- Stiffens the edge of the large top opening in a thin-skinned drone body.
- It is bonded under a flat rim of 0.6 mm aluminium. The flat underside runs from 144 to 156.7 mm from the centre; inside that, the skin turns up into a lip.
- The opening is round, 276 mm across, but flattened to 130 mm from the centre at the nose, where the rim is wider.
- There a lid hinge is screwed through with two M2 screws, 19 mm apart and 145.5 mm from the centre, into a backing plate whose inner edge lies at 133 mm.
- Upright ribs and brackets are bonded to its underside.
- Loads: the arms' bending, which tries to warp the opening, and about 2 N m from the hinge.
- 150 needed each year.

An opening this large leaves only a narrow strip of 0.6 mm skin to close the load path round it. A bonded ring of 1 mm makes the rim 1.6 mm thick. Against bending out of its plane the flat by itself is then (1.6 / 0.6)³, or 19 times as stiff. The lip stands 3 mm high and is stiff already, so flat and lip together gain less: their second moment of area goes from about 13 to 26 mm⁴, or twice as stiff.

I use 5052-H32 so that ring and skin expand alike and the bond isn't strained by temperature. It is flat, so laser cutting finishes it and no tool is needed.

The outside radius of 156 mm stops just short of the rim's outer bend. The inside is 143 mm, which uses nearly the whole flat. At the nose the inner edge runs straight at 133 mm and lines up with the backing plate, so the hinge screws have metal on both sides. Their two holes are 2.4 mm, clearance for M2.

The model, in CadQuery:

```python
"""Rim ring. Backs the rim, which closes the arms' bending round the opening and carries the hinge."""

import cadquery as cq

CLEAR = {2: 2.4, 2.5: 2.9, 3: 3.4, 4: 4.5}
RIM_SCREWS = [(x, -145.5) for x in (-9.5, 9.5)]
HINGE_PLATE_FLAT = 133
RIM_RING_IN, RIM_RING_R, RIM_RING_T = 143, 156, 1


def flattened(radius, flat, thickness):
    """A disc with a flat toward the nose."""
    nose = (
        cq.Workplane("XY")
        .box(2 * radius, radius, thickness, centered=(True, False, False))
        .translate((0, -flat - radius, 0))
    )
    return (
        cq.Workplane("XY")
        .circle(radius)
        .extrude(thickness)
        .cut(nose)
        .edges("|Z and <Y")
        .fillet(radius - 100)
    )


result = (
    cq.Workplane("XY")
    .circle(RIM_RING_R)
    .pushPoints(RIM_SCREWS)
    .circle(CLEAR[2] / 2)
    .extrude(RIM_RING_T)
    .cut(flattened(RIM_RING_IN, HINGE_PLATE_FLAT, RIM_RING_T))
)
```
